A head-worn device has a Micro-B charging socket in a recess 1.4 mm deep. Design what keeps sweat and rain out of it.

Positions are from the socket's centre, heights from the recess floor.
- Socket: rim 7.5 x 2.45 mm, 0.25 above the floor; opening 6.9 x 1.85 with two 0.75 corners. Its tongue, 5 x 0.6, starts 0.8 inside the mouth, off centre, with 0.95 free beside it.
- The recess runs 7.4 mm to one side and 8.8 to the other. Along its length it has a slightly curved wall on one side, 2.3 mm from the socket's centre and 2.0 from the fixing hole's; the other side is open.
- On the longer side, at 6.3 mm, a 1.5 mm hole goes through the 0.6 mm floor for fixing.
- Shut, nothing may stand above the recess. Open, it must leave room for a plug body 10.6 mm wide, and it must not get lost.
- A fingernail opens it, daily. 30,000 a year.

One TPE moulding can be plug, hinge and fixing together. A strap 12.5 x 3.6 x 1.1 mm covers the socket. Under it a plug, 0.12 mm oversize on each side, fills the opening for 0.7 mm, just short of the tongue. A thinner part goes on beside the tongue to 1.6 mm for more grip. A shallow pocket takes the socket's rim, so the strap lies flat on the floor.

The tail is 1.7 mm across in the 1.5 mm hole, so it seals and still turns. A 2.1 mm barb holds it from behind, and a thin leader lets tweezers pull the barb through.

The strap is moulded sprung up by 52°. Unplugged, it lifts clear of the recess by itself and can be turned half round, away from the cable. An undercut at the tip and a 0.3 mm ridge give the nail a hold. The mould parts through the tail, so the barb needs no slide.

The part in CadQuery (millimetres):

```python
"""Port flap. Moulded with its strap sprung up, so that it clears the recess once it is unplugged. Turned half round, it passes a Micro-B plug's body, 10.6 wide.
The origin is the fixing hole's centre on the recess floor, z up. Shut, the strap runs toward -x, and the socket's centre is at x = -6.3."""

import cadquery as cq

PLAY = 0.1
LAND = 0.3
SQUEEZE = 0.2  # on the diameter of soft necks in their holes
RECESS_SLANT = 1
SOCKET_PROUD = 0.25
SOCKET_W = 7.5
SOCKET_H = 2.45
MOUTH_W = 6.9
MOUTH_H = 1.85
MOUTH_CORNER = 0.75
TONGUE_SUNK = 0.8
FLAP_L = 12.5
FLAP_W = 3.6
FLAP_T = 1.1
FLAP_LIFT = 52
TAIL_X = 6.3
FLOOR_T, TAIL_HOLE, TAIL_BARB, TAIL_CONE, LEADER_D, TAIL_L = 0.6, 1.5, 2.1, 1.2, 1, 6
PLUG_GRIP = 0.12
PLUG_DEEP = 1.6
NAIL_L = 1.2
NAIL_H = 0.45
TAIL_D = TAIL_HOLE + SQUEEZE


def turned(*outline):
    """A solid about z from (diameter, z) points."""
    return cq.Workplane("XZ").polyline([(d / 2, z) for d, z in outline]).close().revolve(360, (0, 0, 0), (0, 1, 0))


grip = 2 * PLUG_GRIP
strap = (
    cq.Workplane("XY")
    .polyline([(0, -FLAP_W / 2), (0, FLAP_W / 2), (-FLAP_L, FLAP_W / 2), (RECESS_SLANT * 0.7 - FLAP_L, -FLAP_W / 2)])
    .close()
    .extrude(FLAP_T)
    .edges("|Z")
    .edges("not >X")
    .fillet(0.5)
)
ridge = cq.Workplane("XY", origin=(1.2 - FLAP_L, 0, FLAP_T)).box(1, FLAP_W - 1, 0.6)  # ridge for the nail
nail = (  # the nail gets under the tip
    cq.Workplane("XZ")
    .polyline([(-FLAP_L, 0), (NAIL_L + 0.5 - FLAP_L, 0), (NAIL_L / 2 - FLAP_L, NAIL_H), (-FLAP_L, NAIL_H)])
    .close()
    .extrude(FLAP_W, both=True)
)
pocket = (  # a pocket takes the socket's rim, so that the strap's face lies on the floor
    cq.Workplane("XY", origin=(-TAIL_X, 0, 0))
    .rect(SOCKET_W + 2 * PLAY, SOCKET_H + 2 * PLAY)
    .extrude(SOCKET_PROUD)
)
strap = strap.union(ridge).cut(nail).cut(pocket)
for width, deep in ((MOUTH_H + grip, TONGUE_SUNK - PLAY), (MOUTH_H / 2 + PLUG_GRIP, PLUG_DEEP)):  # a plug fills the Micro-B opening, and goes on beside its tongue
    plug = (
        cq.Workplane("XY", origin=(-TAIL_X, -(MOUTH_H + grip) / 2, SOCKET_PROUD - deep))
        .box(MOUTH_W + grip, width, deep, centered=(True, False, False))
        .edges("|Z and <Y")
        .chamfer(MOUTH_CORNER)
    )
    strap = strap.union(plug)

tail = turned((0, FLAP_T / 2), (TAIL_D, FLAP_T / 2), (TAIL_D, -FLOOR_T), (TAIL_BARB, -FLOOR_T), (TAIL_BARB, -FLOOR_T - LAND),
              (LEADER_D, -FLOOR_T - LAND - TAIL_CONE), (LEADER_D, -TAIL_L), (0, -TAIL_L))  # tweezers pull the barb through by its leader
flap = (
    cq.Workplane("XY")
    .moveTo(0, -FLAP_W / 2)
    .threePointArc((FLAP_W / 2, 0), (0, FLAP_W / 2))
    .close()
    .extrude(FLAP_T)
    .union(strap.rotate((0, 0, 0), (0, 1, 0), FLAP_LIFT))
    .union(tail)
)

result = flap
```
